If a reaction wheel's lower bearing slips in its seat at launch, its 165 g rotor must not fly off, and this part has to catch it with up to 38 N. Heights count from the wheel's mounting face: a fixed boss of 14.96 mm diameter ends at 26 mm, the upper bearing inside it is 11 mm across, ends at 25.5 mm and must stay free to slide, and the stator round the boss ends at 21.5 mm. A spinning shaft collar of 6.6 mm passes up through the middle to the flywheel's web, whose underside is at 27 mm; eight are needed a year, for vacuum.

There is 1 mm between boss and flywheel, too little for screw heads, so the cap is a thin turned cup bonded over the boss.

Its lip is 0.5 mm thick and leaves 0.5 mm to the web. The lip lies on the boss, 0.5 mm above the bearing, so in normal running it touches nothing and the bearing can slide. Its 9.4 mm bore overlaps the 11 mm bearing ring by 0.8 mm all round, and clears the spinning collar by 1.4 mm.

The skirt is 17 mm outside, 15 mm inside and 4.2 mm long, and ends 0.3 mm above the stator. That gives the bond about 198 mm², so 38 N loads it with 0.2 MPa. The lip bends most at the skirt: 38 N at 2.8 mm round a 15 mm circle gives about 55 MPa, which 6061-T6 takes easily.

The model, in OpenSCAD:

```openscad
// Bearing cap. Bonded over the boss; its lip stands clear of the upper bearing, and keeps the rotor captive.
// Z = 0 is the top of the boss, 26 mm above the wheel's mounting face.

$fn = 96;

STATOR_BORE = 15;
CAP_D = 17;
CAP_L = 4.2;
CAP_LIP = 0.5;
CAP_BORE = 9.4;

CAP_INSIDE = [
    [STATOR_BORE / 2 + 0.3, -CAP_L],
    [STATOR_BORE / 2, 0.3 - CAP_L],
    [STATOR_BORE / 2, 0],
    [CAP_BORE / 2, 0]
];
profile = concat(CAP_INSIDE, [
    [CAP_BORE / 2, CAP_LIP],
    [CAP_D / 2, CAP_LIP],
    [CAP_D / 2, -CAP_L]
]);

rotate_extrude()
    polygon(profile);
```
